This part closes a servo's gear train and hangs the servo in its tray. Datum: tray's top face z = 0, footprint centre x = y = 0.

- Tray screws: 75.8 x 17.5 mm.
- Below: a 66 x 30 mm case ends at z = -5.4; a deck rim, 62.26 x 26.26 mm, at z = -2.8 locates you.
- Bearing 16 x 4 mm at x = 18, top at z = 15.2, 434 N sideways.
- Two 5 mm bushes at x = 1.2 and -13.8, tops at z = 13.9, 290 N. Their 3 mm pins end at z = 14.6 and 13.8. Round the first turn a wheel 23.58 mm across, z = 7.7 to 10.8, and a lower one of 24.52 mm, top at z = -2.6; round the second, one of 24.65 mm, z = -2 to 0.2.
- Output wheel, 25.84 mm across, at x = 18, z = 0.8 to 6.3. Its 3 mm pin, radius 9, top at z = 10.8, points to +x at mid travel and must stop at 100° each way, under 478 N.
- An 8 mm shaft leaves upward; its horn starts at z = 18.7.
- Four 2.5 mm screws rise to z = 4.9 at x = ±29.2, y = ±11.2.
- Two M2 screws at x = 9.1, y = ±12.2 clamp you to the case from above, 150 N each; their 4 mm heads bear at z = 16.3.
- An 8 x 1 mm O-ring seals the shaft; another, of 0.8 mm cord, lies on the case's end round the deck's rim.

Splash and petrol outside. Yearly need: 10,000.

Glass-filled nylon, moulded in a two-plate tool parted under the tabs, gives tabs, hood and bosses in one piece. Moulding can't place bearings closely enough for gears, so one milling set-up then cuts the bearing seat, both bush seats, the feet and six lands. The lands clear the deck's rim by 0.02 mm a side.

The tabs are 4.2 mm thick, 82 mm over all, with open 5.8 mm slots and a rib on each. The bearing seat is 15.96 mm and the bush seats 4.95 mm, both press fits. Webs tie the bush bosses to the hood.

Two solid blocks, 4 mm thick, stop the pin. Each joins the bearing's boss to the wall and has a round seat for the pin: 478 N over about 2.1 x 3.7 mm is 62 MPa. A flat face would leave line contact.

Pilot holes of 2.15 mm give the case screws 7.7 mm of depth. The top ends at z = 17.6, 1.1 mm below the horn.

The model, in CadQuery:

```python
"""Gear cover. The tray's top face, the brief's z = 0, is z = 40.2 here. With stock: as moulded, before its lands, feet and seats are milled."""

import math
import cadquery as cq

LENGTH, WIDTH, HEIGHT, CORNER_R = 66, 30, 57.8, 1.2
DRAFT, ROOT_R = 0.5, 0.5
CASE_HIGH_Z = 34.8
SEAM = 0.35
REGISTER_L, REGISTER_W, REGISTER_R = 62.8, 26.8, 1.6  # pocket at each end of the middle case
REGISTER_PLAY = 0.1
LAND = 0.25
SEAL_HEIGHT = 0.6
SEAL_WIDTH = 1.05
CASE_SCREW_X, CASE_SCREW_Y = 29.2, 11.2
CASE_SCREW_CLEAR = 2.8
CASE_SCREW_PILOT = 2.15
TOP_SCREW_X, TOP_SCREW_Y = 9.1, 12.2  # tightened to 0.06 N m: 150 N, 18 MPa under the head and at the boss's foot
SMALL_SCREW_CLEAR = 2.3
CASE_SCREWS = [(sx * CASE_SCREW_X, sy * CASE_SCREW_Y) for sx in (-1, 1) for sy in (-1, 1)]
TOP_SCREWS = [(TOP_SCREW_X, s * TOP_SCREW_Y) for s in (-1, 1)]
MESHES = {"motor": (0.4, 11, 60, 0.04), "first": (0.5, 12, 48, 0.04), "second": (0.6, 12, 38, 0.03), "third": (0.8, 11, 31, 0.035)}
SHIFT = 0.35  # pinions are shifted out, wheels in
CENTRES = {name: m * (small + large) / 2 for name, (m, small, large, _) in MESHES.items()}
OUTPUT_X = 18
CENTRE_X = OUTPUT_X - CENTRES["third"]
END_X = CENTRE_X - CENTRES["second"]
PIN_D = 3
CENTRE_PIN_L = 22
END_PIN_L = 14
PIN_PLAY = 0.25
PIN_END_PLAY = 0.7
BUSH_D = 5
BUSH_L = 2.8
BUSH_GRIP = 0.05
EDGE = 0.3
ROOF_Z, COVER_WALL, PARTING_STEP = 57.1, 1.7, 0.2
FLANK_MOTOR_Z, FLANK_OUTPUT_Z = 50, 51.8  # the flanks peak at the top screws
HOOD_W, HOOD_DRAFT, HOOD_R, RAMP_X, RAMP_ANGLE, RAMP_R, BEVEL_X, BEVEL_ANGLE = 26.4, 1.5, 0.8, -21.4, 34.5, 1.5, 25.2, 35.5
TAB_Z, TAB_T, OVER_TABS, TAB_R = 40.2, 4.2, 82, 1
SLOT_X, SLOT_Y, SLOT_D, SLOT_THROAT, THROAT_R = 37.9, 8.75, 5.8, 3.2, 0.4  # 1/5 scale servo tray, 75.8 x 17.5
RIB_T, RIB_H, RIB_L = 1.4, 2.6, 7
BOSS_D, SHAFT_HOLE = 13.4, 8.5
SPOT_D, SPOT_DEPTH = 4.5, 0.6
LABEL_X, LABEL_L, LABEL_W, LABEL_R, LABEL_T, LABEL_GAP = -5.2, 19.8, 15.6, 0.8, 0.2, 0.2
CORNER_BOSS_D, TOP_BOSS_D, TOP_BOSS_L, BUSH_BOSS_D, WEB_T = 5, 3.6, 11, 7.6, 0.9
COVER_BUSH_Z, TOP_HOLE_WAIST_Z = 51.3, 47
STOP_BLOCK_Z, STOP_BLOCK_T, STOP_SEAT, STOP_SEAT_D, STOP_EASE = 47, 4, 0.9, 3.14, 0.045
RIM_Z = 37.4
DECK_BUSH_Z = 32.8
GEAR_ROOM = 0.3
END_PIN_Z = 40
OUTPUT_Z = 41
STOP_PIN_D = 3
STOP_PIN_L = 10
STOP_PIN_R = 9
TRAVEL = 100  # each way to the stops; pulses of 1 to 2 ms command 60 of it, and the controller commands 90 at most
BEARING_W = 4
UPPER_BEARING = (16, 10.2, 13.8)
UPPER_BEARING_Z = 51.4
BEARING_WALL = 1.7
RING_RELIEF = 0.3
BEARING_GRIP = 0.04
GLAND_D = 9.6
GLAND_H = 1.4


def level(z):
    return cq.Workplane("XY", origin=(0, 0, z))


def tan(degrees):
    return math.tan(math.radians(degrees))


def rounds(z, diameter, places):
    """Circles at a level."""
    return level(z).pushPoints(places).circle(diameter / 2)


def cones(z, diameter, places, height, draft):
    """Round solids from a level, up or down by height; they narrow by draft, or widen if it is negative."""
    r, way = diameter / 2, cq.Vector(0, 0, math.copysign(1, height))
    solids = [cq.Solid.makeCone(r, r - abs(height) * tan(draft), abs(height), cq.Vector(x, y, z), way) for x, y in places]
    return cq.Workplane(obj=cq.Compound.makeCompound(solids))


def outline(z, length, width, radius, x=0, y=0):
    """A rounded rectangle at a level."""
    return level(z).center(x, y).rect(length - 2 * radius, width - 2 * radius).offset2D(radius)


def register(z, grow=0):
    """The outline of the register, larger by grow all round."""
    return outline(z, REGISTER_L + 2 * grow, REGISTER_W + 2 * grow, max(REGISTER_R + grow, 0.5))


def upright(points, y=0):
    """A polygon in the XZ plane, or parallel to it at y."""
    return cq.Workplane("XZ", origin=(0, y, 0)).polyline(points).close()


def drafted(section, z, height, draft):
    """A solid from a level, up or down by height; it narrows by draft, or widens if it is negative. section(z, grow) draws its outline."""
    ends = [section(z, 0).val(), section(z + height, -abs(height) * tan(draft)).val()]
    return cq.Workplane(obj=cq.Solid.makeLoft(ends, True))


def drafted_outline(z, length, width, radius, height, draft, x=0, y=0):
    """A drafted solid on a rounded rectangle."""
    return drafted(lambda at_z, grow: outline(at_z, length + 2 * grow, width + 2 * grow, radius + grow, x, y), z, height, draft)


def seat(x, diameter, mouth_z, floor_z, stock=0):
    """A round seat at x, with its lead-in; stock stays on its wall and floor."""
    r, way = diameter / 2, math.copysign(1, floor_z - mouth_z)
    half_section = upright([(x, mouth_z), (x + r + EDGE, mouth_z), (x + r - stock, mouth_z + way * (EDGE + stock)), (x + r - stock, floor_z - way * stock), (x, floor_z - way * stock)])
    return half_section.revolve(360, (x, 0), (x, 1))


def top_boss(z, side, grow=0):
    """Foot of a top screw, larger by grow all round: it fills the wedge between two wheels and the wall."""
    wall, nose, half = REGISTER_W / 2, TOP_SCREW_Y - TOP_BOSS_D / 2, TOP_BOSS_L / 2
    slope = math.degrees(math.atan2(wall - nose, half - 0.8))
    tip_x, tip_y = 0.8 + grow * tan(slope / 2), nose - grow
    end_x, end_y, back_y = half + grow, wall - grow * tan((90 - slope) / 2), wall + 1 + grow
    corners = [(-tip_x, tip_y), (tip_x, tip_y), (end_x, end_y), (end_x, back_y), (-end_x, back_y), (-end_x, end_y)]
    return level(z).polyline([(TOP_SCREW_X + side * x, side * y) for x, y in corners]).close()


def above_flanks(drop):
    """All that lies above the cover's flanks, lowered by drop."""
    end = LENGTH / 2
    points = [(-end, FLANK_MOTOR_Z - drop), (TOP_SCREW_X, ROOF_Z - drop), (end, FLANK_OUTPUT_Z - drop), (end, HEIGHT + 1), (-end, HEIGHT + 1)]
    return upright(points, WIDTH).extrude(2 * WIDTH)


def hood(wall):
    """The raised hood with its ramp and bevel, smaller by wall."""
    foot_z, roof_z, over_z = FLANK_MOTOR_Z - 2 * COVER_WALL, ROOF_Z - wall, ROOF_Z + 3
    ramp = lambda z: (RAMP_X - (ROOF_Z - z) / tan(RAMP_ANGLE) + wall / math.sin(math.radians(RAMP_ANGLE)), z)
    bevel = lambda z: (BEVEL_X + (ROOF_Z - z) / tan(BEVEL_ANGLE) - wall / math.sin(math.radians(BEVEL_ANGLE)), z)
    half = lambda z: HOOD_W / 2 - wall + (ROOF_Z - z) * tan(HOOD_DRAFT)

    def section(top_z, reach):
        """The hood's cross section up to top_z, drawn out to reach each way."""
        points = [(-half(foot_z), foot_z), (half(foot_z), foot_z), (half(top_z), top_z), (-half(top_z), top_z)]
        return cq.Workplane("YZ", origin=(-reach, 0, 0)).polyline(points).close().extrude(2 * reach)

    body = (
        upright([ramp(foot_z), bevel(foot_z), bevel(over_z), ramp(over_z)], WIDTH)
        .extrude(2 * WIDTH)
        .intersect(section(over_z, LENGTH))
        .edges()
        .filter(lambda e: e.Center().x < RAMP_X and foot_z + 1 < e.Center().z < over_z - 1)
        .fillet(max(RAMP_R - wall, 0.6))
    )
    # the roof, with a round shoulder along each side
    roof = section(roof_z, LENGTH / 2 - 0.5 - wall).edges("|X").edges(">Z").fillet(max(HOOD_R - wall, ROOT_R))
    return body.intersect(roof)


def stop_block(side):
    """Lies beside the stop pin, which stands on the +x axis and sinks into its round seat."""
    start, height = UPPER_BEARING[0] / 2 + EDGE, ROOF_Z - STOP_BLOCK_Z
    length = WIDTH / 2 + EDGE - start
    x, y = start + length / 2, side * (STOP_PIN_D / 2 - STOP_SEAT + STOP_BLOCK_T / 2)
    block = drafted(lambda z, grow: level(z).center(x, y).rect(length + 2 * grow, STOP_BLOCK_T + 2 * grow), STOP_BLOCK_Z, height, -DRAFT)
    pin_seat = rounds(STOP_BLOCK_Z, STOP_SEAT_D, [(STOP_PIN_R, side * (STOP_PIN_D - STOP_SEAT_D) / 2 + side * STOP_EASE)])
    return block.cut(pin_seat.extrude(OUTPUT_Z + STOP_PIN_L + EDGE - STOP_BLOCK_Z, taper=DRAFT))


def cover_room(stock):
    """The gear room under the cover, less the bosses and ribs that stand in it."""
    seat_z, low_z, land_z = UPPER_BEARING_Z + BEARING_W, CASE_HIGH_Z - 1, CASE_HIGH_Z + SEAL_HEIGHT
    pins, output = [(CENTRE_X, 0), (END_X, 0)], [(OUTPUT_X, 0)]
    bearing_d, _, ring_bore = UPPER_BEARING
    room = register(low_z).extrude(HEIGHT - low_z, taper=DRAFT).cut(above_flanks(COVER_WALL)).union(hood(COVER_WALL))
    # screw bosses, joined fully to the walls; under their feet they run on as the lands
    for x, y in CASE_SCREWS:
        boss_x, boss_y = x + math.copysign(CORNER_BOSS_D / 2, x), y + math.copysign(CORNER_BOSS_D / 2, y)
        room = room.cut(drafted_outline(land_z, 2 * CORNER_BOSS_D, 2 * CORNER_BOSS_D, CORNER_BOSS_D / 2, ROOF_Z - land_z, -DRAFT, boss_x, boss_y))
    for side in (-1, 1):
        room = room.cut(drafted(lambda z, grow: top_boss(z, side, grow), land_z, ROOF_Z - land_z, -DRAFT))
    room = room.union(register(low_z, -LAND - stock).extrude(RIM_Z - stock - low_z))
    # room for the output wheel in the flanks of the top screws' bosses
    module, _, count, _ = MESHES["third"]
    wheel_tip = module * (count / 2 + 1 - SHIFT)
    room = room.union(cones(STOP_BLOCK_Z, 2 * (wheel_tip + GEAR_ROOM), output, RIM_Z - stock - STOP_BLOCK_Z, -DRAFT))
    # seats of the bushes and the bearing, and the webs that tie them to the hood
    room = room.cut(cones(COVER_BUSH_Z + 0.2, BUSH_BOSS_D, pins, ROOF_Z - COVER_BUSH_Z, -2 * DRAFT))
    room = room.cut(cones(UPPER_BEARING_Z + 0.1, bearing_d + 2 * BEARING_WALL, output, ROOF_Z - UPPER_BEARING_Z, -2 * DRAFT))
    web_z = COVER_BUSH_Z + 1
    for x, length, width in ((END_X, WEB_T, WIDTH), (CENTRE_X, WEB_T, WIDTH), ((END_X + OUTPUT_X) / 2, OUTPUT_X - END_X, WEB_T)):
        room = room.cut(drafted_outline(web_z, length, width, 0.2, ROOF_Z - web_z, -2 * DRAFT, x))
    # the two blocks that the stop pin meets, each with a round seat for it; they join the bearing's boss, the wall and a top screw's boss
    for side in (-1, 1):
        room = room.cut(stop_block(side).rotate((0, 0, 0), (0, 0, 1), side * TRAVEL).translate((OUTPUT_X, 0, 0)))
    # bearing seat, relief over the inner ring, O-ring gland and shaft hole
    room = room.union(seat(OUTPUT_X, bearing_d - BEARING_GRIP, UPPER_BEARING_Z + 0.1, seat_z, stock))
    relief_z = seat_z + RING_RELIEF / 2
    gland = upright([(0, UPPER_BEARING_Z), (ring_bore / 2, UPPER_BEARING_Z), (ring_bore / 2, relief_z), (GLAND_D / 2 + EDGE, relief_z), (GLAND_D / 2, relief_z + EDGE),
                     (GLAND_D / 2, seat_z + GLAND_H), (SHAFT_HOLE / 2, seat_z + GLAND_H), (SHAFT_HOLE / 2, HEIGHT + 1), (0, HEIGHT + 1)])
    room = room.union(gland.revolve(360, (0, 0), (0, 1)).translate((OUTPUT_X, 0, 0)))
    # bush seats, with a recess that takes each pin's end and shuts it in
    for (x, _), top_z in zip(pins, (DECK_BUSH_Z + CENTRE_PIN_L, END_PIN_Z + END_PIN_L)):
        room = room.union(seat(x, BUSH_D - BUSH_GRIP, COVER_BUSH_Z + 0.2, COVER_BUSH_Z + BUSH_L, stock))
        room = room.union(rounds(COVER_BUSH_Z, PIN_D + 2 * PIN_PLAY, [(x, 0)]).extrude(top_z + PIN_END_PLAY - COVER_BUSH_Z))
    return room


stock = 0

rim_z, tab_top, spot_z = CASE_HIGH_Z + SEAM, TAB_Z + TAB_T, ROOF_Z - SPOT_DEPTH
part = outline(TAB_Z, LENGTH, WIDTH, CORNER_R).extrude(HEIGHT - TAB_Z, taper=DRAFT).cut(above_flanks(0)).union(hood(0))
# the skirt steps in at the parting line
part = part.union(drafted_outline(TAB_Z, LENGTH - PARTING_STEP, WIDTH - PARTING_STEP, CORNER_R, rim_z - TAB_Z, DRAFT))
# tabs with four open slots, and their ribs
end_x, throat_y = OVER_TABS / 2, SLOT_Y + SLOT_THROAT
throats = cq.selectors.BoxSelector((end_x - 0.01, -throat_y, -1), (end_x + 0.01, throat_y, 1)) + cq.selectors.BoxSelector((-end_x - 0.01, -throat_y, -1), (-end_x + 0.01, throat_y, 1))
tabs = (
    cq.Sketch()
    .rect(OVER_TABS, WIDTH)
    .vertices()
    .fillet(TAB_R)
    .reset()
    .rarray(2 * SLOT_X, 2 * SLOT_Y, 2, 2)
    .circle(SLOT_D / 2, mode="s")
    .reset()
    .rarray(OVER_TABS, 2 * SLOT_Y, 2, 2)
    .rect(SLOT_D, SLOT_THROAT, mode="s")
    .reset()
    .clean()
    .vertices(throats)
    .fillet(THROAT_R)
    .reset()
)
part = part.union(level(TAB_Z).placeSketch(tabs).extrude(TAB_T, taper=DRAFT))
for side in (-1, 1):
    root, toe = side * (LENGTH / 2 - 0.5), side * (LENGTH / 2 + RIB_L)
    part = part.union(upright([(root, tab_top), (toe, tab_top), (root, tab_top + RIB_H + 0.2)], RIB_T / 2).extrude(RIB_T))
part = part.union(rounds(ROOF_Z, BOSS_D, [(OUTPUT_X, 0)]).extrude(HEIGHT - ROOF_Z, taper=3))
part = part.cut(outline(ROOF_Z - LABEL_T, LABEL_L + 2 * LABEL_GAP, LABEL_W + 2 * LABEL_GAP, LABEL_R + LABEL_GAP, LABEL_X).extrude(1))
part = part.cut(cones(spot_z, SPOT_D, TOP_SCREWS, 1, -3))
part = part.cut(cover_room(stock))
part = part.cut(register(CASE_HIGH_Z + SEAL_HEIGHT, SEAL_WIDTH - REGISTER_PLAY).extrude(-1))
# holes of the top screws, cored from both ends so that head and foot keep their lands
for end_z in (spot_z, CASE_HIGH_Z):
    part = part.cut(cones(TOP_HOLE_WAIST_Z, SMALL_SCREW_CLEAR - 0.1, TOP_SCREWS, end_z - TOP_HOLE_WAIST_Z, -DRAFT))
# pilot holes of the case screws, cored up to the wall
for x, y in CASE_SCREWS:
    flank_z = FLANK_OUTPUT_Z if x > 0 else FLANK_MOTOR_Z
    part = part.cut(rounds(RIM_Z, CASE_SCREW_PILOT, [(x, y)]).extrude(flank_z - COVER_WALL - RIM_Z, taper=DRAFT))
    lead_in = cq.Solid.makeCone(CASE_SCREW_CLEAR / 2 + stock, CASE_SCREW_PILOT / 2 - 0.1, 0.5 + stock, cq.Vector(x, y, RIM_Z - stock))
    part = part.cut(cq.Workplane(obj=lead_in))

result = part
```
